This is the base of a small three-wheeled line-following robot, two a year, used indoors. Take the steering axis as datum, x to the rear. A hobby servo hangs with its ears against the underside: case 40.4 x 20 mm, from x = -10.1 to 30.3, passing up through the base; M3 fixings on 49.5 x 10 mm, centred at x = 10.1; a lead leaving its front end. Two uprights of 3 mm sheet meet the underside at y = ±43.5, from x = 110 to 152, and hold the rear axle at x = 135. Board columns take M3 at (82.5, ±35), (146.5, ±35) and (128.5, 10). A motor plug of 5.8 x 4.9 mm must pass up at (0, -16). The rear tyres' inner faces are at y = ±53.8. Braking brings 0.18 N m in at the servo, and a hand presses 50 N on the columns, centred at x = 114.5.

The base must join a servo, two uprights and a board stack in one flat piece. I rout it from 3 mm HIPS, which the uprights can be cemented to. The underside faces up on the router, so the two grooves, 3.2 wide and 1 deep, are cut in the same setting as the outline.

The hand load leaves 50 x 20.5 / 135 = 7.6 N at the servo. At the front columns, x = 82.5, that bends a section of 94 x 3 mm, less two screw holes, with 0.63 N m, or about 5 MPa. Stiffness matters more than strength, so the sides keep their full width from the rear forward to x = 80 and only then curve in to a 22 mm nose radius.

A width of 94 mm leaves 6.8 mm to each tyre. The servo window has 0.5 mm of play, and a notch at its front lets the lead through as the servo goes in from below. The 8 mm hole passes the motor plug across its 7.6 mm diagonal. There is also a spare 3 mm hole.

The model, in CadQuery:

```python
"""Deck."""

import math
import cadquery as cq

SHEET = 3
GROOVE_W, GROOVE_DEPTH = 3.2, 1  # housed and glued joints
M3_HOLE = 3.2
DECK_HALF = 47
DECK_SHOULDER = 80  # where the sides begin to narrow
DECK_REAR = 158
DECK_SIDE_R, DECK_NOSE_R = 178, 22
DECK_CORNER_R = 5
LEAD_HOLE, LEAD_HOLE_AT = 8, (0, -16)
SPARE_HOLE, SPARE_HOLE_AT = 3, (132, -39)
WINDOW_PLAY, WINDOW_R = 0.5, 1.6
NOTCH = (5, 4.4)  # lets the servo's lead through
SERVO_L, SERVO_W = 40.4, 20
SERVO_PITCH = (49.5, 10)
SERVO_NOSE = 10.1  # from the output to the nearer end
SERVO_MID = SERVO_L / 2 - SERVO_NOSE
WHEELBASE = 135
BRACKET_Y = 43.5
BRACKET_AHEAD = 25
BRACKET_BEHIND = 17
STACK_X = 114.5
COLUMN_X, COLUMN_Y = 32, 35
DRIVER_POST = (14, 10)  # ahead of the rear axle
COLUMNS = [(sx * COLUMN_X, sy * COLUMN_Y) for sx in (-1, 1) for sy in (-1, 1)]  # the front pair first
SERVO_SCREWS = [(SERVO_MID + sx * SERVO_PITCH[0] / 2, sy * SERVO_PITCH[1] / 2) for sx in (-1, 1) for sy in (-1, 1)]
DECK_SCREWS = [(STACK_X + x, y) for x, y in (*COLUMNS, DRIVER_POST)]


def towards(centre, other, radius):
    """The point of a circle that lies toward another point: where two arcs meet without a kink."""
    return cq.Vector(centre) + (cq.Vector(other) - cq.Vector(centre)).normalized() * radius


def deck_blank():
    side = (DECK_SHOULDER, DECK_HALF - DECK_SIDE_R)
    nose = (DECK_SHOULDER - math.sqrt((DECK_SIDE_R - DECK_NOSE_R) ** 2 - side[1] ** 2), 0)
    meet = towards(side, nose, DECK_SIDE_R)
    return (
        cq.Workplane("XY")
        .moveTo(DECK_REAR, -DECK_HALF)
        .lineTo(DECK_REAR, DECK_HALF)
        .lineTo(DECK_SHOULDER, DECK_HALF)
        .tangentArcPoint((meet.x, meet.y), relative=False)
        .threePointArc((nose[0] - DECK_NOSE_R, 0), (meet.x, -meet.y))
        .tangentArcPoint((DECK_SHOULDER, -DECK_HALF), relative=False)
        .close()
        .extrude(SHEET)
        .edges("|Z and >X")
        .fillet(DECK_CORNER_R)
    )


def rounded_opening(x, length, width):
    return cq.Workplane("XY").center(x, 0).rect(length, width).extrude(SHEET).edges("|Z").fillet(WINDOW_R)


def servo_window():
    window = rounded_opening(SERVO_MID, SERVO_L + WINDOW_PLAY, SERVO_W + WINDOW_PLAY)
    return window.union(rounded_opening(-SERVO_NOSE, *NOTCH))


def grooves(x0, x1, y):
    """A left and a right groove for pieces of sheet that stand from x0 to x1."""
    return (
        cq.Workplane("XY")
        .pushPoints([((x0 + x1) / 2, -y), ((x0 + x1) / 2, y)])
        .slot2D(x1 - x0 + GROOVE_W, GROOVE_W)
        .extrude(GROOVE_DEPTH)
    )


def deck_grooves():
    return grooves(WHEELBASE - BRACKET_AHEAD, WHEELBASE + BRACKET_BEHIND, BRACKET_Y)


deck = (
    deck_blank()
    .cut(servo_window())
    .faces(">Z")
    .workplane(origin=(0, 0, SHEET))
    .pushPoints(SERVO_SCREWS + DECK_SCREWS)
    .hole(M3_HOLE)
    .pushPoints([LEAD_HOLE_AT])
    .hole(LEAD_HOLE)
    .pushPoints([SPARE_HOLE_AT])
    .hole(SPARE_HOLE)
    .cut(deck_grooves())
)

result = deck
```
